The pivot pin of a lift arm is pushed through a flat steel cheek from outside, and has no head of its own. Give it one that also stops it turning.

- Pin: 22 mm diameter; it stands 6.35 mm out of the cheek's outer face.
- Cheek hole: 22.2 mm. An M6 tapped hole lies 36 mm from the pin's centre.
- At the pin's inner end an M12 nut is drawn to about 60 Nm, with no room for a spanner on the pin itself.
- In service the arm's bush drags on the pin with about 12 Nm.

The head must not pull through the cheek, and pin and head have to come out as one for service. Outdoors, muddy, hosed. Two a robot, 40 a year.

A plate welded to the pin's end can be head and spanner at once. I cut it by laser from 6.35 mm S355, so its outer face is flush with the end of the pin and the weld is easy to reach.

Round the pin it is a disc of 27 mm radius. That covers the 22.2 mm cheek hole by 16 mm all round, so the pin can't pull through.

From the disc a tail tapers to a 10 mm radius round a 6.6 mm hole, 36 mm out, for the M6 screw. Tightening the nut puts 60 / 0.036 = 1.7 kN on this screw; the bush's drag puts only 0.33 kN on it.

The seat is a plain 22.2 mm hole, so the pin slips in before welding. Zinc plating suits the mud and the hosing. Take off the nut and the screw, and pin and flag draw out together.

CAD program (FreeCAD, mm):

```python
"""Arm pin flag."""

import FreeCAD as App
import Part
from FreeCAD import Vector
from math import acos, cos, sin

T6 = 6.35
HOLE22 = 22.2
FLAG_BIG = (27, 36)


def flag(seat, radius, reach):
    """The plate that is welded on as a pin's head, and whose tail is screwed down so that it cannot turn."""
    tail = 10
    z = -T6 / 2

    # Both discs touch their common tangents at the same angle from the x axis
    angle = acos((radius - tail) / reach)
    c, s = cos(angle), sin(angle)
    head_low = Vector(radius * c, -radius * s, z)
    head_high = Vector(radius * c, radius * s, z)
    tail_low = Vector(reach + tail * c, -tail * s, z)
    tail_high = Vector(reach + tail * c, tail * s, z)

    outline = Part.Wire([
        Part.LineSegment(head_low, tail_low).toShape(),
        Part.Arc(tail_low, Vector(reach + tail, 0, z), tail_high).toShape(),
        Part.LineSegment(tail_high, head_high).toShape(),
        Part.Arc(head_high, Vector(-radius, 0, z), head_low).toShape(),
    ])
    plate = Part.Face(outline).extrude(Vector(0, 0, T6))

    seat_hole = Part.makeCylinder(seat / 2, T6 + 2, Vector(0, 0, z - 1))
    screw_hole = Part.makeCylinder(6.6 / 2, T6 + 2, Vector(reach, 0, z - 1))
    return plate.cut(seat_hole).cut(screw_hole)


result = flag(HOLE22, *FLAG_BIG)
Part.show(result)
```
